- A corner upright of a welded water tank. It stands on a base member 100 mm wide and carries a rim member 90 mm wide, 760 mm above.
- Its back lies against the tank's 4 mm steel wall.
- On its front face it carries two bought corner brackets, 80 mm wide. Each has two M6 screw holes 20 mm either side of the post's centreline. Measured from the post's foot, the holes are at 85 and 583 mm.
- The upper bracket holds one end of a cable shelf, the lower one a water pipe.
- Loads: about 1.5 kN down from the gantry on the rim, and 1 kN outward from the water, about 200 mm above the foot.
- Its back and ends cannot be reached once the tank is welded. Damp air, painted.
- 20 a year.

Stress settles little here. The water bends the post by 1000 × 0.2 × 0.56/0.76 = 147 N m, which is about 4 MPa in a 90 × 90 × 4 tube. The width comes from the neighbours: 90 mm matches the rim, and the flat of the face takes both screws of a bracket, 40 mm apart.

Hollow section in S235 is sawn square to 760 and welded in. Nobody can hold a nut inside it, so the front face has four 9 mm holes for M6 blind rivet nuts, drilled in a jig. The 4 mm wall gives those nuts a proper grip.

Both ends are closed by welding, but the four 9 mm holes are still open then and let the air out. The 4 mm vent in the outer side face, 30 mm below the top, is the one that every tube of the frame gets; this post could do without it.

The model, in CadQuery:

```python
"""Far post."""

import cadquery as cq

RIM_Z = 1000
FLOOR_GAP, BASE, TUBE_WALL = 80, 100, 4
BASE_Z = FLOOR_GAP + BASE
POST = 90
RIM_H = 60
POST_H = RIM_Z - RIM_H - BASE_Z
VENT_D = 4  # lets the air out of each closed tube as it is welded
RIVET_NUT_D = 9  # M6, in the 4 mm tube walls
PLATE_T = 12
X_SHELF_Z = 830
BIG_CORNER_HOLE, BIG_CORNER_ACROSS = 55, (-20, 20)
SHELF_CORNER_Z = X_SHELF_Z - PLATE_T
LOW_CORNER_Z = 320


def post(front):
    """An upright on z = 0, with holes for rivet nuts (across, height above the floor) in its front face."""
    inside = POST - 2 * TUBE_WALL
    bore = cq.Workplane("XY").rect(inside, inside).extrude(POST_H).edges("|Z").fillet(TUBE_WALL)
    return (
        cq.Workplane("XY")
        .rect(POST, POST)
        .extrude(POST_H)
        .edges("|Z")
        .fillet(2 * TUBE_WALL)
        .cut(bore)
        .copyWorkplane(cq.Workplane("YZ", origin=(POST / 2, 0, 0)))
        .pushPoints([(0, POST_H - 30)])
        .circle(VENT_D / 2)
        .cutBlind(-TUBE_WALL)
        .copyWorkplane(cq.Workplane("XZ", origin=(0, -POST / 2, 0)))
        .pushPoints([(a, z - BASE_Z) for a, z in front])
        .circle(RIVET_NUT_D / 2)
        .cutBlind(-TUBE_WALL)
    )


def corner_holes(*tops):
    return [(a, top - BIG_CORNER_HOLE) for top in tops for a in BIG_CORNER_ACROSS]


result = post(front=corner_holes(SHELF_CORNER_Z, LOW_CORNER_Z))
```
